- Soft panel between a wearer's back and the rigid back plate of a walking exoskeleton. The whole trunk harness is sewn to it.
- Datum: hip axis height, on the body's midline.
- Back plate behind it: 10 mm thick, up to 416 mm high, 132 mm wide up to 120 mm high, narrowing to 124 mm at 143 mm, about 86 mm wide in its upper part.
- Two webbing loops round the plate are sewn on behind, at 236 to 266 and 370 to 400 mm, reaching 74 mm either side.
- Waist belt, 116 to 250 mm high, sewn on in front up to 59 mm either side. Beyond that it curves forward off the panel, and the shoulder straps' ends pass over its upper edge.
- Shoulder straps, 28 x 3 mm, centred 105 mm either side, start at 385 mm. Their ends come back under the arms and pass through the panel at 247 mm, sloping 29 degrees.
- Worn for two hours against clothing, by someone without feeling in the lower back.
- 5 a year.

The panel spreads the harness's pull and keeps the plate off the back. I cut it flat from 4 mm spacer fabric, which cushions and lets air through over a two-hour session.

It has to be wide where straps join it, and low down, where the plate is wide. The lower wings, 254 mm across, take the returning shoulder straps. The upper ones, 244 mm across, take the start of the shoulder straps. Between them the panel narrows to 132 mm and leaves the shoulder blades free, yet stays wider than the plate is there.

Below the lower wings the panel is 160 mm wide against the plate's 132 mm. It reaches 14 mm past the plate's edges, and its rounded lower corners begin 2 mm outside them. A panel 124 mm wide would let those edges stand out up to 143 mm high, by 4 mm a side and by up to 16 mm at the rounded corners, where the wearer can't feel them. They would be bare up to 116 mm; above that only the belt would lie over them.

Two slots of 31 x 12 mm let the strap ends through. The width gives a 28 mm strap 1.5 mm a side. In height, a 3 mm strap at 29 degrees takes under 6 mm of the 12, so it slides without rubbing on both edges. All outer corners are rounded, from 12 mm upward, so none digs in.

The model, in build123d:

```python
"""Back panel."""

from build123d import *

PANEL_T = 4  # spacer fabric
PANEL_HALF = [(80, 104, 12), (80, 205, 25), (127, 222, 14), (127, 268, 14), (66, 300, 30), (66, 350, 30), (122, 375, 14), (122, 432, 14), (0, 415, 120)]  # the lowest part covers the back plate's edges, 66 from the middle
SHOULDER_Y = 105
PANEL_SLOT_Z, PANEL_SLOT = 247, (31, 12)


def rounded(corners):
    """A polygon of (x, y, corner radius)."""
    turn = sum(a[0] * b[1] - a[1] * b[0] for a, b in zip(corners, corners[1:] + corners[:1]))
    with BuildSketch() as s:
        Polygon(*[c[:2] for c in (corners if turn > 0 else corners[::-1])], align=None)
        for x, y, r in corners:
            if r:
                fillet(s.vertices().sort_by_distance((x, y, 0))[0], r)
    return s.sketch


with BuildPart() as p:
    extrude(rounded(PANEL_HALF + [(-x, y, r) for x, y, r in PANEL_HALF[-2::-1]]), PANEL_T)
    with BuildSketch():
        with Locations((-SHOULDER_Y, PANEL_SLOT_Z), (SHOULDER_Y, PANEL_SLOT_Z)):
            RectangleRounded(*PANEL_SLOT, 2)
    extrude(amount=PANEL_T, mode=Mode.SUBTRACT)

result = p.part
```
